Handle for a pocket screw press, 50,000 a year. It passes through a 4.7 mm cross hole in the screw's round head, 12.7 mm in diameter. All positions are from the screw's axis.

The user spins it centred, then slides it to either side for leverage: the far end must reach at least 50 mm. With the handle slid over for packing, the short end may stand out 15 mm at most. It must slide freely by hand and never come out of the head, even when shaken. The worst load is 100 N across it at 50 mm, after which it must still be straight. It is carried in a damp bag and handled with bare fingers.

Bending where the bar leaves the head settles the diameter. The lever there is 50 - 6.35 = 43.65 mm, so a 4.5 mm rod sees 4,365 / 8.95 ≈ 490 MPa. Cold-drawn C45 yields at about 565 MPa without hardening; a 4 mm rod would see 695 MPa and stay bent. In the 4.7 mm hole, 4.5 mm leaves 0.2 mm of play to slide.

The bar must be captive, yet it has to go through the hole first. So it starts as a plain rod, cropped from wire, chamfered in the header and nickel plated. Once it is through the head, a press dents it from both sides at 29.5 mm from its middle. The metal rises as ears 5.3 mm across, 0.6 mm more than the hole. Soft steel allows this.

The length is 66 mm. The ears let it slide about 21 mm each way, which puts the far end 54 mm out and the short end 12 mm.

CAD program (FreeCAD, mm):

```python
"""T-bar."""

import FreeCAD as App
import Part
from FreeCAD import Vector

BAR_D, BAR_L, BAR_CHAMFER = 4.5, 66, 0.4
PINCH_X, EAR_SPAN, EAR_T, EAR_R = 29.5, 5.3, 1.2, 4.5
DENT_R, DENT_Z = 3, 1.6


def make_bar_blank():
    r, end = BAR_D / 2, BAR_L / 2
    profile = Part.makePolygon([
        Vector(-end, 0, 0),
        Vector(-end, r - BAR_CHAMFER, 0),
        Vector(-end + BAR_CHAMFER, r, 0),
        Vector(end - BAR_CHAMFER, r, 0),
        Vector(end, r - BAR_CHAMFER, 0),
        Vector(end, 0, 0),
        Vector(-end, 0, 0),
    ])
    return Part.Face(profile).revolve(Vector(0, 0, 0), Vector(1, 0, 0), 360)


# the dies dent the rod from both sides ...
dents = [
    Part.makeCylinder(
        DENT_R, BAR_D, Vector(x, side * EAR_T / 2, z), Vector(0, side, 0)
    )
    for side in (-1, 1)
    for x in (-PINCH_X, PINCH_X)
    for z in (-(DENT_Z + DENT_R), DENT_Z + DENT_R)
]
bar = make_bar_blank().cut(dents)


# ... and the metal rises between them as ears
def make_ear(x):
    upper_arc = Part.makeCylinder(
        EAR_R, EAR_T, Vector(x, -EAR_T / 2, EAR_SPAN / 2 - EAR_R), Vector(0, 1, 0)
    )
    lower_arc = Part.makeCylinder(
        EAR_R, EAR_T, Vector(x, -EAR_T / 2, EAR_R - EAR_SPAN / 2), Vector(0, 1, 0)
    )
    # the ears stop short of the chamfered ends
    length = BAR_L - 2 * BAR_CHAMFER
    limits = Part.makeBox(
        length, BAR_D, 2 * EAR_R, Vector(-length / 2, -BAR_D / 2, -EAR_R)
    )
    return upper_arc.common(lower_arc).common(limits)


ears = [make_ear(x) for x in (-PINCH_X, PINCH_X)]

result = bar.fuse(ears).removeSplitter()
Part.show(result)
```
